- Upper half of an outdoor control box with a 230 V supply inside. It gets sun and hose water, and must not feed a flame.
- Datum: centre of the joint between the halves; X toward the upper edge, Z out of the face.
- A soft band carries the shell at Z 7, on an outline with corners (91, ±101) radius 50 and (−98, ±99) radius 70.
- 4.2 mm screws come from below at (60, ±68) and (−66, ±50), seats at Z 14.
- A 1.5 mm face plate, X −50 to 49 and up to 142 wide, is welded on at Z 38.5. Keys of 17.4, 11.4 and 6.4 mm at (4, 0), (5, −50), (−25, 0), over openings of 22, 16 and 11 mm in which they can move; lamps at (4, 51), (−14, 32).
- A sealing sheet with a 1.25 mm edge bead lies under the plate.
- Circuit board: top at Z 27.6, 2.9 mm screws at (17, ±38) and (−33, ±38).
- A hand slot, 16 by 76 at (69, 0), passes through; its seal fills 2.6 mm across the joint.
- 30,000 a year.

Mains inside and water outside call for a flame-retardant shell with few openings. I mould it in a UV-stabilised V0 polycarbonate with the f1 outdoor rating of UL 746C, with 3 mm walls, parted at the rim, so all posts and holes form in the direction of opening. Ordinary V0 PC-ABS would meet the flame but not the sun, which makes it brittle, and a cracked shell would let water in to the mains. The face plate and the lower half stand in the same sun, so I ask their designers for the same polycarbonate; the plate then also welds to its like.

The wall curves from the band to a flat face at Z 43. The face plate lies in a recess 4.5 mm deep. Under it, a pocket 1 mm deep takes the sealing sheet, so the plate squeezes the 1.25 mm bead by a quarter of a millimetre. That seals all keys and lamps with one edge.

Four posts reach down to Z 14 for the case screws, and four slimmer ones to Z 27.6 for the board. All have cored holes for thread-forming screws, so there are no inserts to fit. Polycarbonate can crack in time round a screw that stretches it too far, so the holes average about 0.85 of the screw's diameter along the thread, where 0.8 would do for PC-ABS. With their draft they start at 0.87: 3.65 mm for the case screws and 2.52 mm for the board's.

The hand slot has its own drafted wall. A collar round it ends at Z 1.3, half of the seal's 2.6 mm gap, and the other half of the box supplies the rest. A pad below the keys is raised 0.8 mm.

The model, in CadQuery:

```python
"""Box top, in UV-stabilised V0 polycarbonate with the f1 rating of UL 746C."""

import math
import cadquery as cq

WALL = 3
BIG_SCREW = 4.2
SMALL_SCREW = 2.9


def tan(degrees):
    return math.tan(math.radians(degrees))


def outline(corners, inset=0, z=0):
    """A closed outline at height z through corners (x, y, radius), counterclockwise and convex, moved inward by inset."""
    spots = [cq.Vector(x, y, 0) for x, y, _ in corners]
    bends = []
    for k, corner in enumerate(corners):
        into, out = (spots[k] - spots[k - 1]).normalized(), (spots[(k + 1) % len(spots)] - spots[k]).normalized()
        turn = into.getAngle(out)
        inward = (out - into).normalized()
        tip = spots[k] + inward * (inset / math.cos(turn / 2))
        radius = corner[2] - inset
        leg = radius * math.tan(turn / 2)
        bends.append((tip - into * leg, tip + inward * (radius * (1 / math.cos(turn / 2) - 1)), tip + out * leg))
    path = cq.Workplane("XY", origin=(0, 0, z)).moveTo(bends[0][0].x, bends[0][0].y)
    for (_, middle, end), following in zip(bends, bends[1:] + bends[:1]):
        path = path.threePointArc((middle.x, middle.y), (end.x, end.y)).lineTo(following[0].x, following[0].y)
    return path.close()


def oblong(x0, x1, y0, y1, radius=0):
    return [(x0, y0, radius), (x1, y0, radius), (x1, y1, radius), (x0, y1, radius)]


def both_sides(half):
    """Corners on the +y side, completed by their mirror images."""
    return [*half, *((c[0], -c[1], *c[2:]) for c in half[::-1] if c[1])]


def prism(corners, start, end, draft=0, inset=0):
    """An outline extruded from start to end; with draft it shrinks on the way."""
    return outline(corners, inset, start).extrude(end - start, taper=draft)


def rods(d, start, end, points, draft=0):
    """Round bars or cones: d across at start, drafted toward end."""
    return cq.Workplane("XY", origin=(0, 0, start)).pushPoints(points).circle(d / 2).extrude(end - start, taper=draft)


def pilots(d, mouth, end, points, draft=0.55):
    """The cored holes for thread-forming screws of size d in polycarbonate, with their lead-in."""
    hole = (
        cq.Workplane("XZ")
        .polyline([(0, mouth - 0.5), (0.5 * d, mouth - 0.5), (0.5 * d, mouth), (0.435 * d, mouth + 0.6), (0.435 * d - (end - mouth) * tan(draft), end), (0, end)])
        .close()
        .revolve(360, (0, 0, 0), (0, 1, 0))
        .val()
    )
    return cq.Workplane("XY").pushPoints(points).eachpoint(lambda loc: hole.moved(loc))


BOARD_T = 1.6
BOX_PLAN = both_sides([(91, 101, 50), (-98, 99, 70)])
BOX_CROWN = 43
BOX_ROUND = 38
BAND = 14
CARRY_SLOT = oblong(61, 77, -38, 38, 7)
KEYPAD = both_sides([(49, 71, 9), (-50, 66, 30)])
KEYPAD_Z = 38.5
SHIELD, SHIELD_H = both_sides([(-57, 19, 3), (-88, 13, 7)]), 0.8  # a raised pad below the keypad
BUTTONS, LAMPS = [(4, 0, 22), (5, -50, 16), (-25, 0, 11)], [(4, 51), (-14, 32)]
KEY_MAT = [(21, -62, 8), (21, 59, 6), (-6, 59, 8), (-35, 22, 8), (-35, -14, 8), (-9, -62, 8)]
KEY_MAT_Z = KEYPAD_Z - 1
SLOT_GAP = 2.6
BOX_SCREWS, BOX_POST_Z = [(-66, 50), (-66, -50), (60, 68), (60, -68)], 14
PANEL_BOARD_AT = (-8, 0)
PANEL_BOARD_Z = 26
PANEL_BOARD_HOLES = [(x, y) for x in (-25, 25) for y in (-38, 38)]


def dome(depth, inset):
    """One shell of the box as a solid: its wall is a quarter ellipse from the band to the flat face."""
    steps = 6
    wires = []
    for k in range(steps + 1):
        turn = math.radians(3 + 77 * k / steps)
        rise = (math.sin(turn) - math.sin(math.radians(3))) / (math.sin(math.radians(80)) - math.sin(math.radians(3)))
        height = BAND / 2 - inset / 6 + (depth - BAND / 2 - inset * 5 / 6) * rise
        wires.append(outline(BOX_PLAN, inset + (BOX_ROUND - inset) * (1 - math.cos(turn)), height).val())
    return cq.Workplane(obj=cq.Solid.makeLoft(wires))


def slot_wall(inset):
    return prism(CARRY_SLOT, 0, 70, -1.5, -inset)


def box_top_form(inset):
    return (
        dome(BOX_CROWN, inset)
        .cut(slot_wall(inset))
        .cut(prism(KEYPAD, KEYPAD_Z - inset, 70, -20, -0.3 - inset * 0.7))
    )


seat = PANEL_BOARD_Z + BOARD_T
panel_screws = [(PANEL_BOARD_AT[0] + x, PANEL_BOARD_AT[1] + y) for x, y in PANEL_BOARD_HOLES]

room = (
    box_top_form(WALL)
    .cut(rods(8, BOX_POST_Z, 60, BOX_SCREWS, -0.6))
    .cut(rods(6.4, seat, 60, panel_screws, -1))
)
shield = dome(BOX_CROWN, -SHIELD_H).intersect(prism(SHIELD, BAND, BOX_CROWN + 2, 1))
slot_collar = prism(CARRY_SLOT, SLOT_GAP / 2, BAND / 2 + 1, -1.5, -WALL + 0.3).cut(slot_wall(0))

shell = (
    box_top_form(0)
    .union(shield)
    .cut(room)
    .union(slot_collar)
    .cut(box_top_form(WALL - 0.2).intersect(pilots(BIG_SCREW, BOX_POST_Z, BOX_CROWN, BOX_SCREWS)))
    .cut(pilots(SMALL_SCREW, seat, KEYPAD_Z - 2.2, panel_screws))
    .cut(prism(KEY_MAT, KEY_MAT_Z, KEYPAD_Z + 1, inset=-0.2))
    .cut(rods(5, KEYPAD_Z - 4, KEYPAD_Z + 1, LAMPS))
)
for x, y, d in BUTTONS:
    shell = shell.cut(rods(d, KEYPAD_Z - 4, KEYPAD_Z + 1, [(x, y)]))

result = shell
```
